Two of these, back to back on one hub, make an end wheel for the rubber track of a 280 kg mower. Measured from the wheel's mid-plane, the hub has a shoulder at 25 mm and a 60 mm diameter outside it. The track's guide horns pass between the pair, reaching 21 mm to each side of the mid-plane and 20 mm in from the running face. That face needs support at a radius of 80 mm. The beam that carries the wheel begins 57 mm out. Under full drive the track pulls with 1.5 kN in each strand, so each half carries up to 1.5 kN radially, in mud and grit. The yearly need is 3,200.

The piece has to be a disc at the hub and a drum under the track, which is a plain dish. At 3,200 a year I spin it from a 3 mm DC01 disc over a mandrel; this soft sheet flows round the 4 mm inside corner.

- The floor's back rests on the hub's shoulder at 25 mm, which leaves the horns 4 mm on each side.
- The rim is 160 mm across and runs from 25 to 52 mm, so past the bend the track has a flat path 20 mm wide, and the beam stays 5 mm away.
- The hole is 60.3 mm, a slip fit on the hub for welding.

Spread over the hub's width, 1,500 N ÷ (60 × 3 mm²) is 8 MPa in the floor. But the track bears on the flat path, whose middle lies 15.5 mm outside the middle of the floor, so the load also bends the floor with M = 1,500 × 15.5 = 23,000 N mm. For a disc of thickness t = 3 mm between a hub of radius b = 30 mm and a stiff rim of radius a = 77 mm, 3M ÷ (πbt²) × (a² − b²) ÷ (a² + b²) is 60 MPa at the hub. Together that makes about 70 MPa, half of the 140 MPa at which the softest DC01 yields, so the 3 mm floor doesn't bend for good. But the load stands still while the wheel turns, so at the hub's weld the stress swings between plus and minus 70 MPa with every turn, a range of 140 MPa. The toe of a fillet weld bears a range of about 80 MPa for 2 million turns, so here it lasts 2,000,000 × (80 ÷ 140)³ = 370,000 turns, some 200 km at full drive. That is too short for a mower: the 3 mm floor as drawn is too thin, and the sheet must be 4 mm. The same sums then give 6 + 34 = 40 MPa, a range of 80 MPa, and so 2 million turns at full drive. At 4 mm the sheet is DD11, which spins as well; the added thickness goes outward, away from the horns, and leaves a flat path of 19 mm. The turned rim also keeps the disc from buckling sideways. Zinc plating follows the welding.

The part in CadQuery (millimetres):

```python
"""Idler dish. z = 0 is the inside of its floor, 28 mm from the wheel's mid-plane; +z points away from that plane."""

import cadquery as cq

IDLER_D = 160
DISH_T, DISH_R, DISH_Y = 3, 4, (25, 52)
WHEEL_HUB_D = 60
DISH_DEPTH, DISH_HOLE = DISH_Y[1] - DISH_Y[0] - DISH_T, WHEEL_HUB_D + 0.3

d = IDLER_D
depth = DISH_DEPTH
hole = DISH_HOLE

result = (
    cq.Workplane("XZ")
    .moveTo(hole / 2, -DISH_T)
    .lineTo(d / 2 - DISH_T - DISH_R, -DISH_T)
    .tangentArcPoint((d / 2, DISH_R), relative=False)
    .lineTo(d / 2, depth)
    .lineTo(d / 2 - DISH_T, depth)
    .lineTo(d / 2 - DISH_T, DISH_R)
    .tangentArcPoint((d / 2 - DISH_T - DISH_R, 0), relative=False)
    .lineTo(hole / 2, 0)
    .close()
    .revolve(360, (0, 0, 0), (0, 1, 0))
)
```
